Each foot of a 290 g toy robot rolls on two of these, so we need 800,000 a year. As the toy does the splits, the feet roll about 35 mm outward and back in every 5 second dance, on hard indoor floors. The wheels are not driven; they must turn easily without oil.

The axle is a plain steel pin, 2 mm across, 10.7 mm above the floor. The wheel sits in a slot in the foot, 5.6 mm wide and 22.4 mm across, open at the bottom. Four wheels share the toy's weight. The tread should look like a tyre.

PA6 runs dry on steel and wears well, so the wheel can be its own bearing: one moulding, no bush. The load is only 2.84 N/4 = 0.7 N, so wear over a long life matters more than strength.

The axle height makes the wheel 21.4 mm across. At 5 mm wide it has 0.6 mm of side play in the slot. The bore is 2.2 mm on the 2 mm pin, loose enough to turn freely with dust in it.

Both faces are recessed 1.8 mm, which leaves a 1.4 mm web between a hub and a rim of similar thickness. The sections then cool evenly and the rim stays round. Sixty fine ribs, 0.3 mm deep, make the tyre pattern. They run straight across the tread, so the mould opens along the axle without slides.

The model, in CadQuery:

```python
"""Wheel, lying on its side: the axle runs along z through the origin, and one face is at z = 0."""

import math
import cadquery as cq

WHEEL_R, WHEEL_W, WHEEL_RIBS = 10.7, 5, 60
AXLE_D = 2


def polar(radius, angle):
    return radius * math.cos(math.radians(angle)), radius * math.sin(math.radians(angle))


wheel = (
    cq.Workplane("XY")
    .polyline([polar(WHEEL_R - 0.3 * (k % 2), 180 * k / WHEEL_RIBS) for k in range(2 * WHEEL_RIBS)])
    .close()
    .extrude(WHEEL_W)
)
for z, way in ((0, 1), (WHEEL_W, -1)):
    groove = (
        cq.Workplane("XZ")
        .polyline([(2.3, z), (WHEEL_R - 1.6, z), (WHEEL_R - 1.8, z + way * 1.8), (2.5, z + way * 1.8)])
        .close()
        .revolve(360, (0, 0), (0, 1))
    )
    wheel = wheel.cut(groove)
wheel = wheel.cut(cq.Workplane("XY", origin=(0, 0, -1)).circle((AXLE_D + 0.2) / 2).extrude(WHEEL_W + 2))

result = wheel
```
